A robot's elbow housing has an oblique service opening that needs a watertight cover. The housing's seat is flat, 170 x 102 mm. Take its centre as datum, u along the length. M4 threads lie at u -76, -4 and 76, each 45.5 mm either side of the middle. A gasket 0.8 mm thick when squeezed lies between.

A motor's tail stands 26 mm out of the seat at u -34, and a bend of cable reaches about 32 mm near u -28. Toward +u nothing stands so high.

The elbow swings between cheeks 106 mm apart and over a floor 134 mm from its axis. That axis lies 61 mm below the seat at u -30, so stay inside that circle. Expect knocks and wash water, no other load. Yearly need: 2,000.

The contents are high at one end and low at the other, so the roof follows them: 5 mm at both ends, a ridge of 40 mm at u -34, then a slope down to 17 mm at u 71. A level 40 mm roof would leave the 134 mm circle at the +u end.

At 2,000 a year a die casting in A380 pays for its tool and gives this shape with 3° draft, side walls of 3.5 mm, and 2.5 mm in the roof and round the notches. Only the seat is machined: it is faced flat for the gasket, and the six holes are drilled.

The flange under the screws is 4 mm thick. Each screw stands in a notch in the side wall, about 8 mm wide at the flange, which takes a 7 mm head. The notches keep the holes outside the sealed room and let the cover stay 102 mm wide, inside the cheeks.

The model, in build123d:

```python
"""Elbow cover. X runs along u, and the outside is up; z = 0 is the cover's own seat, 0.8 mm (the squeezed gasket) above the housing's."""

import math
from dataclasses import dataclass
from functools import cache
from build123d import *

STOCK = 2
COVER_WALL, COVER_DRAFT, COVER_STOCK = 2.5, 3, 0.8  # die castings
CLEARANCE = {3: 3.4, 4: 4.5, 5: 5.5, 6: 6.6, 8: 9, 10: 11}
PITCH = {3: 0.5, 4: 0.7, 5: 0.8, 6: 1, 8: 1.25, 12: 1.5, 20: 1.5}
CENTRE = ((0, 0),)


def top(z, x=0, y=0):
    return Plane((x, y, z), (1, 0, 0), (0, 0, 1))


def under(z, x=0, y=0):
    return Plane((x, y, z), (1, 0, 0), (0, 0, -1))


def polar(radius, angle):
    return radius * math.cos(math.radians(angle)), radius * math.sin(math.radians(angle))


def wrap(*circles):
    """The outline of a band laid anticlockwise round circles (x, y, r)."""
    runs = []
    for (x0, y0, r0), (x1, y1, r1) in zip(circles, circles[1:] + circles[:1]):
        out = Vector(polar(1, math.degrees(math.atan2(y1 - y0, x1 - x0) - math.acos((r0 - r1) / math.hypot(x1 - x0, y1 - y0)))))
        runs.append((Vector(x0, y0) + out * r0, Vector(x1, y1) + out * r1))
    with BuildSketch() as sketch:
        with BuildLine():
            for (a, b), (c, _) in zip(runs, runs[1:] + runs[:1]):
                Line(a, b)
                TangentArc(b, c, tangent=b - a)
        make_face()
    return sketch.sketch


def polygon(*corners):
    """An outline through corners (x, y) or (x, y, radius), anticlockwise."""
    with BuildSketch() as sketch:
        Polygon(*[c[:2] for c in corners], align=None)
        for x, y, radius in (c for c in corners if len(c) == 3):
            fillet(sketch.vertices().sort_by_distance((x, y, 0))[0], radius)
    return sketch.sketch


def oblong(w, h, radius=0, at=CENTRE):
    with BuildSketch() as sketch, Locations(*at):
        RectangleRounded(w, h, radius) if radius else Rectangle(w, h)
    return sketch.sketch


def inset(outline, by):
    with BuildSketch() as sketch:
        add(outline)
        offset(amount=-by)
    return sketch.sketch


def pad(outline, plane, height, taper=0, mode=Mode.ADD):
    """Extrudes an outline from a plane into the part being built; a negative height goes behind the plane."""
    with BuildPart() as prism:
        extrude(outline.faces(), abs(height), dir=(0, 0, 1), taper=taper)
    add(plane.location * (prism.part if height > 0 else prism.part.mirror(Plane.XY)), mode=mode)


def cut(outline, plane, depth, taper=0):
    pad(outline, plane, -depth, taper, Mode.SUBTRACT)


def spin(profile, plane=Plane.XY, mode=Mode.ADD):
    """Revolves corners (diameter, height) about the plane's normal."""
    section = Plane(plane.origin, plane.x_dir, -plane.y_dir) * polygon(*[(d / 2, z) for d, z in profile])
    revolve(section.faces(), Axis(plane.origin, plane.z_dir), mode=mode)


def lugs(outline, at, d, length=12, spread=2):
    """Round-ended tongues that run from each point out through the outline."""
    with BuildSketch() as sketch:
        for spot in at:
            out = (outline.wire().closest_points(Vector(spot))[0] - Vector(spot)).normalized()
            add(wrap((*spot, d / 2), (spot[0] + length * out.X, spot[1] + length * out.Y, d / 2 + spread)))
    return sketch.sketch


@dataclass(frozen=True)
class Holes:
    """Drilled from a plane. tap: threaded depth, d being the thread; sink: counterbore (d, depth); cone: countersink diameter.

    reamed_to: the depth at which the reamer stops in a through hole, and leaves a shoulder."""
    plane: Plane
    at: tuple
    d: float
    depth: float
    tap: float = 0
    sink: tuple = (0, 0)
    cone: float = 0
    ream: bool = False
    blind: bool = False
    reamed_to: float = 0

    @property
    def drill(self):
        return round(self.d - PITCH[self.d], 2) if self.tap else round(self.d - 0.2 * self.ream, 1)

    def apply(self):
        full = self.tap or self.reamed_to or self.depth - (self.ream and self.blind)
        over = 0 if self.blind else 1
        wall = [(self.d, -full), (self.drill, -full), (self.drill, -self.depth - over)] if full < self.depth else [(self.d, -full - over)]
        mouth = [(self.cone, 0), (self.d, (self.d - self.cone) / 2)] if self.cone else [(self.d, 0)]
        if self.sink[0]:
            mouth = [(self.sink[0], -self.sink[1]), (self.d, -self.sink[1])]
        above = 2 * STOCK if self.sink[0] else 1
        with BuildPart() as tool:
            spin([(0, above), (mouth[0][0], above), *mouth, *wall, (0, -self.depth - over - 0.3 * self.drill * self.blind)][::-1])
        add([self.plane.location * Pos(*p) * tool.part for p in self.at], mode=Mode.SUBTRACT)


def clear(plane, at, d, depth, **more):
    return Holes(plane, at, CLEARANCE[d], depth, **more)


@dataclass(frozen=True)
class Facing:
    """Everything above the plane is faced off, within w x h."""
    plane: Plane
    w: float
    h: float
    stock: float = STOCK

    def apply(self):
        pad(oblong(self.w, self.h), self.plane, self.stock + 1, mode=Mode.SUBTRACT)


def machine(cuts):
    for feature in cuts.values():
        feature.apply()


ELBOW_HALF = 51
SEAM_LENGTH = 170
SEAM_SCREWS = tuple((u, side * (ELBOW_HALF - 5.5)) for u in (-76, -4, 76) for side in (1, -1))
COVER_RIM, COVER_FLANGE, NOTCH_D = 3.5, 4, 8.4
ELBOW_ROOF = (((-85, 0, 5), (-34, 0, 40)), ((-34, 0, 40), (71, 0, 17)), ((71, 0, 17), (85, 0, 5)))
ELBOW_COVER = oblong(SEAM_LENGTH, 2 * ELBOW_HALF, 7)


def cover_cuts(outline, holes):
    box = outline.bounding_box()
    return {"seat": Facing(under(0, *tuple(box.center())[:2]), box.size.X + 2, box.size.Y + 2, COVER_STOCK), "screws": holes}


ELBOW_COVER_CUTS = cover_cuts(ELBOW_COVER, clear(under(0), SEAM_SCREWS, 4, COVER_FLANGE))


def roofed(outline, roof, lower, edge):
    with BuildPart() as part:
        pad(outline, top(-COVER_STOCK), max(p[2] for slope in roof for p in slope) + 2, COVER_DRAFT)
        for a, b in roof:
            along = Vector(b) - Vector(a)
            split(bisect_by=Plane(a, z_dir=along.cross(Vector(0, 0, 1).cross(along))).offset(-lower), keep=Keep.BOTTOM)
        sides = [f for f in part.faces() if abs(f.normal_at().Z) < 0.2]
        fillet([e for f in sides for e in f.edges() if e.bounding_box().min.Z > 0], edge)
    return part.part


def hood(outline, roof, screws, edge, notch=(NOTCH_D + 4, COVER_WALL, COVER_DRAFT)):
    """The outside and the room of a cover whose screws lie in notches (width 40 above the flange, wall, draft)."""
    width, wall, draft = notch
    with BuildPart() as outer:
        add(roofed(outline, roof, 0, edge))
        cut(lugs(outline, screws, width), top(COVER_FLANGE + 40), 40, draft)
    with BuildPart() as room:
        add(roofed(inset(outline, COVER_RIM), roof, COVER_WALL, max(edge - COVER_RIM, 1)))
        cut(lugs(outline, screws, width + 2 * wall), top(COVER_FLANGE + 40), 46, draft)
    return outer.part, room.part


@cache
def elbow_hood():
    return hood(ELBOW_COVER, ELBOW_ROOF, SEAM_SCREWS, 4.5)


def cover(outer, room, cuts):
    with BuildPart() as part:
        add(outer)
        add(room, mode=Mode.SUBTRACT)
        machine(cuts)
    return part.part


result = cover(*elbow_hood(), ELBOW_COVER_CUTS)
```
